A fitter shifts a pneumatic valve by hand by pressing this pin with a small tool. Distances run along the pin's axis from the joint between valve body and rear housing; plus is toward the fitter.

- At rest the piston's face is at −7.5 mm. The pin must not touch it then, and must push it 3 mm when pressed.
- In front the pin passes a 2.7 mm hole and an O-ring of 2.5 × 1 mm.
- A spring, 4 mm outside and 3.3 mm inside, stands at 0 and pushes the pin back with 2 to 3 N.
- The spring's room is 4.8 mm wide at its far end, a wall at +11.5 mm with a 2.9 mm hole.
- Behind the wall is a recess with its floor at +20.8 mm; the housing's back is at +26.5 mm. The pin's end stays inside the recess, always within reach.
- Push: 30 N at most. Water may reach the outer end.
- 140,000 a year.

The pin slides in a seal and gets wet, so it is stainless 304. It is drawn wire of 2.5 mm, the size of the O-ring, with one collar that both takes the spring and stops against the wall.

The collar is 4.4 mm wide and 1 mm thick. It covers the 4 mm spring and clears the 4.8 mm room. It takes about 3.1 mm of wire, 1.2 diameters, so one heading blow can upset it without buckling. Turning the pin from 4.4 mm bar would cut most of the metal away.

The front end stops 0.2 mm short of the piston, so full travel is 3.2 mm. The rear end lies 0.5 mm below the housing's back, safe from a chance knock, and still stands 2 mm above the recess floor when fully pressed. Length is 33.3 mm. At 30 N the stress is only 30 / 4.9 = 6 MPa. The tip has to enter the O-ring, whose bore closes to about 2 mm in its 4.1 mm gland. A square 2.5 mm edge would stand 0.25 mm too far out all round and cut the ring; tumbling only breaks such an edge. So the front end has a cone from 2.5 down to 1.8 mm over the last 1 mm, which tumbling then smooths. The smaller tip presses on the piston with 30 / 2.5 = 12 MPa, which is still low.

The model, in OpenSCAD:

```openscad
// Override pin. z runs toward the fitter from the collar's front face, which lies at +10.5 mm in the brief.
// SEAM_X, PISTON_X, PUSH_END, PUSH_STOP and PUSH_SEAT count from the manifold's port face; the brief's joint is SEAM_X.

$fn = 96;

SEAM_X = 83.5;
PLUG_T = 3.5;
PLUG_STEM = 4;
PISTON_X = SEAM_X - PLUG_T - PLUG_STEM;
PUSH_D = 2.5;
PUSH_COLLAR = 4.4;
PUSH_COLLAR_T = 1;
PUSH_GAP = 0.2;
PUSH_TIP = 1.8;  // the front end's cone, which opens the O-ring
PUSH_TIP_L = 1;
PUSH_END = 109.5;
PUSH_STOP = 95;
PUSH_SEAT = PUSH_STOP - PUSH_COLLAR_T;
PUSH_FRONT = PISTON_X + PUSH_GAP - PUSH_SEAT;

// A solid round z from [diameter, from, to] steps; a cone adds the diameter that it starts with.
module turned(steps) {
    rotate_extrude()
        for (s = steps)
            polygon([[0, s[1]], [(len(s) > 3 ? s[3] : s[0]) / 2, s[1]], [s[0] / 2, s[2]], [0, s[2]]]);
}

turned([
    [PUSH_D, PUSH_FRONT, PUSH_FRONT + PUSH_TIP_L, PUSH_TIP],
    [PUSH_D, PUSH_FRONT + PUSH_TIP_L, PUSH_END - PUSH_SEAT],
    [PUSH_COLLAR, 0, PUSH_COLLAR_T]
]);
```
